Purpose: carry about 85 W of waste heat from an electric motor to the sea-cooled can around it. Without help, the heat would have to cross a wide air gap.

- The motor is a 91 mm cylinder, 155 mm long, lying level. The first 15 mm from its front face is taken up by its flange and screw heads.
- The can's bore is 127 mm. It is slid on over the motor after this piece is fitted, and taken off again for service.
- The piece must stay put on the motor.
- Any leaked water has to run along the lowest line of the can to a sensor, past this piece. Two leads 1.5 mm thick go the same way.
- Two are needed a year.

Aluminium 6061-T6 conducts well and turns easily, so a thick ring fills the gap. It is 100 mm long, within the 140 mm of free motor case. The bore is 91.1 mm, a close slide on the motor.

The outside is 126.2 mm, leaving 0.4 mm all round so the can slides over. Air in that gap would cost 0.0004 / (0.026 × 0.040 m²) = 0.385 K/W, or about 33 K at 85 W. Heat paste at 1 W/m K brings that to about 1 K, so the collar is bedded in paste.

Bore and outside are cut in one chucking, which keeps the gap even. A groove 8 mm wide and 4.1 mm deep runs the full length at the bottom for water and the two leads. Two M6 holes at the top take set screws that grip the motor.

CAD program (CadQuery, mm):

```python
"""Heat collar, drawn on end: Z runs along the motor, and +Y is up once it is fitted."""

import cadquery as cq

CAN_INSIDE = 127
WEEP_W = 8
GROOVE_R = 59
MOTOR_D = 91
COLLAR_L = 100
COLLAR_GAP = 0.4
COLLAR_SCREWS = (25, 75)

OUTSIDE_R = CAN_INSIDE / 2 - COLLAR_GAP
BORE_R = (MOTOR_D + 0.1) / 2
OUTSIDE_EDGE = 1
BORE_EDGE = 0.5

# A turned profile, with a chamfer on each edge that stands out.
collar = (
    cq.Workplane("XZ")
    .polyline([
        (OUTSIDE_R - OUTSIDE_EDGE, 0),
        (OUTSIDE_R, OUTSIDE_EDGE),
        (OUTSIDE_R, COLLAR_L - OUTSIDE_EDGE),
        (OUTSIDE_R - OUTSIDE_EDGE, COLLAR_L),
        (BORE_R + BORE_EDGE, COLLAR_L),
        (BORE_R, COLLAR_L - BORE_EDGE),
        (BORE_R, BORE_EDGE),
        (BORE_R + BORE_EDGE, 0),
    ])
    .close()
    .revolve(360, (0, 0), (0, 1))
)

weep = (
    cq.Workplane("XY")
    .center(0, -GROOVE_R - WEEP_W / 2)
    .rect(WEEP_W, WEEP_W)
    .extrude(COLLAR_L)
)

COLLAR_HOLES = [(0, z) for z in COLLAR_SCREWS]

holes = (
    cq.Workplane("XZ", origin=(0, OUTSIDE_R, 0))
    .pushPoints(COLLAR_HOLES)
    .circle(6 / 2)
    .extrude(CAN_INSIDE / 2)
)

result = collar.cut(weep).cut(holes)
```
